Mud and stones thrown up by a rear wheel must be kept out of the machinery above and behind it. The tyre is 1,020 mm across and stands 617 to 873 mm from the rig's centre line, on an axle that rocks 8 degrees about that line. Measured from the wheel's centre on level ground, a bulkhead's face stands 580 mm behind, a deck's underside lies 680 mm above, and the frame's lower edge is 100 mm below. Two upright skirts, one ahead of the wheel and one behind it, have their inner faces 860 mm from the rig's centre line and are cut out to suit the arch. They meet it up to 357 mm above the wheel's centre in front and 305 mm behind. Between them, over the wheel, is only the hood's screwed-on side panel, with its inner face 872 mm from the centre line. The arch is welded to bulkhead, deck and skirts. It carries no load beyond stones and packed mud. The rig needs one on each side, 120 a year in all.

Rocking decides the radius. At 8 degrees the wheel's middle rises 745 x sin 8° = 104 mm, so I place the arch's centre 50 mm ahead of the wheel's and 50 mm above it. With an outside radius of 630 mm the sheet then touches both the bulkhead and the deck, where it is welded, and the raised tyre still has about 30 mm of room.

Below the half circle two straight legs run down 150 mm to the frame's lower edge. The strip is 380 mm wide, from the skirt inward, and so reaches 137 mm past the tyre's inner wall to catch what it throws.

Over the wheel, between the two skirts, a straight outer edge would end 872 - 860 = 12 mm short of the hood's side panel, and through this slot, about 1.4 m long, mud and small stones would get up past the deck. So the strip has a lip there, 10 mm wide, from 3 mm short of one skirt to 3 mm short of the other; that leaves 2 mm for the panel to go on freely.

I take 4 mm S235, cut flat by laser and rolled. It is stiff enough between its welds to stand stones. A single curve needs no tool. The program builds the right arch; the same blank serves for the left one, but is rolled the opposite way.

CAD program (OpenSCAD, mm):

```openscad
// Right wheel arch; the left one is its mirror image. The origin is the arch's centre, 50 ahead of the wheel's and 50 above it; x forward, y up, z to the rig's right from the arch's left edge.

$fn = 720;

HALF = 875;
BELLY = 410;
SKIN = 3;
SKIRT_T = 12;
SKIRT_IN = HALF - SKIN - SKIRT_T;
ARCH_Z = 560;
ARCH_R = 630;
LIP = 10;  // leaves 2 to the hood's side panel
LIP_ENDS = [[547, 313], [-570, 258]];  // 3 short of the front skirt's edge and of the rear skirt's top

eps = 0.01;

// A half disc on straight legs that reach down to y = bottom.
module arch(r, bottom) {
    polygon(concat(
        [[-r, bottom], [r, bottom]],
        [for (i = [0 : $fn / 2]) r * [cos(i * 360 / $fn), sin(i * 360 / $fn)]]
    ));
}

module wheel_arch() {
    edge = SKIRT_IN - 480;
    front = 2 * LIP_ENDS[0];  // on the same rays, well outside the sheet
    rear = 2 * LIP_ENDS[1];

    difference() {
        linear_extrude(edge + LIP)
            arch(ARCH_R, BELLY - ARCH_Z);
        translate([0, 0, -eps])
            linear_extrude(edge + LIP + 2 * eps)
                arch(ARCH_R - 4, BELLY - ARCH_Z - eps);
        // beyond the lip's ends the edge stops at the skirts' inner faces
        translate([0, 0, edge])
            linear_extrude(LIP + eps)
                polygon([[0, 0], rear, [-2 * ARCH_R, -ARCH_R], [2 * ARCH_R, -ARCH_R], front]);
    }
}

wheel_arch();
```
